- A clear front for a twin-chamber lamp on a sewer crawler. It lets the light out and keeps water off the LEDs.
- Datum: middle of the housing's lower front edge; x right, z up, in mm.
- Housing face: corners at (±54, 0), (±54, 35) and (±40, 46), with radii of 2, 3 and 5.
- Light chambers: 30 across at (±33, 20), each ringed by an O-ring on a 34.5 circle.
- Two round-ended slots pass right through the housing and stay open: 26 × 11 at (0, 28) and 26 × 8 at (0, 13).
- M3 threads at (±49.5, 4.5), (±49.5, 33.5), (±17.5, 4.5) and (±34, 41.5).
- A steel frame in front presses it onto the housing.
- 10 m of water outside, 0.1 MPa; air at normal pressure inside.
- Gets scratched by grit, so it is a spare part.
- 120 a year.

Water pressure over the two chambers settles the thickness. Over a 30 mm opening, a 3 mm acrylic disc held at its rim sees 1.26 × 0.1 × (15 / 3)² = 3.1 MPa. At 1.5 mm it would be 12.6 MPa, too much for acrylic under lasting load.

Acrylic is clear and cheap to replace once grit has dulled it. One sheet covers both chambers, so a single piece seals both O-rings. It stays flat and plain over them.

The outline and the two open slots follow the housing. The eight holes are 3.6 mm for M3 screws: the 0.3 mm all round keeps the threads from bearing on the hole's edge, where acrylic cracks first. The liquid threadlocker used on the crawler's screws can crack acrylic there too, above all at a laser-cut edge. These eight screws must therefore go in without it, and have a dry nylon patch on their threads instead.

Laser cutting makes the outline, slots and holes in one pass, with no tool to pay for.

The part in CadQuery (millimetres):

```python
"""Lamp pane."""

import cadquery as cq

HULL_X = 49
COVER_T = 5
BODY_X = HULL_X + COVER_T
LAMP_H = 46
LAMP_SHOULDER = 34
LAMP_TOP_X = 40
PANE_T = 3
LAMP_VENTS = [(28, 26, 11), (13, 26, 8)]  # z, width, height
PANE_SCREWS = [(s * x, z) for x, z in ((49.5, 4.5), (49.5, 33.5), (17.5, 4.5), (34, 41.5)) for s in (-1, 1)]


def lamp_face(thickness):
    """The lamp's outline with its two vents, on the XY plane: y is up."""
    half = [(BODY_X, 0, 2), (BODY_X, LAMP_SHOULDER + 1, 3), (LAMP_TOP_X, LAMP_H, 5)]
    corners = half + [(-x, z, r) for x, z, r in half[::-1]]
    face = cq.Workplane("XY").polyline([c[:2] for c in corners]).close().extrude(thickness)
    for x, z, radius in corners:
        face = face.edges(cq.selectors.NearestToPointSelector((x, z, thickness / 2))).fillet(radius)
    for z, width, height in LAMP_VENTS:
        face = face.cut(cq.Workplane("XY").center(0, z).slot2D(width, height).extrude(thickness))
    return face


screw_d = 3.6

result = (
    lamp_face(PANE_T)
    .faces(">Z")
    .workplane(origin=(0, 0, 0))
    .pushPoints(PANE_SCREWS)
    .hole(screw_d)
)
```
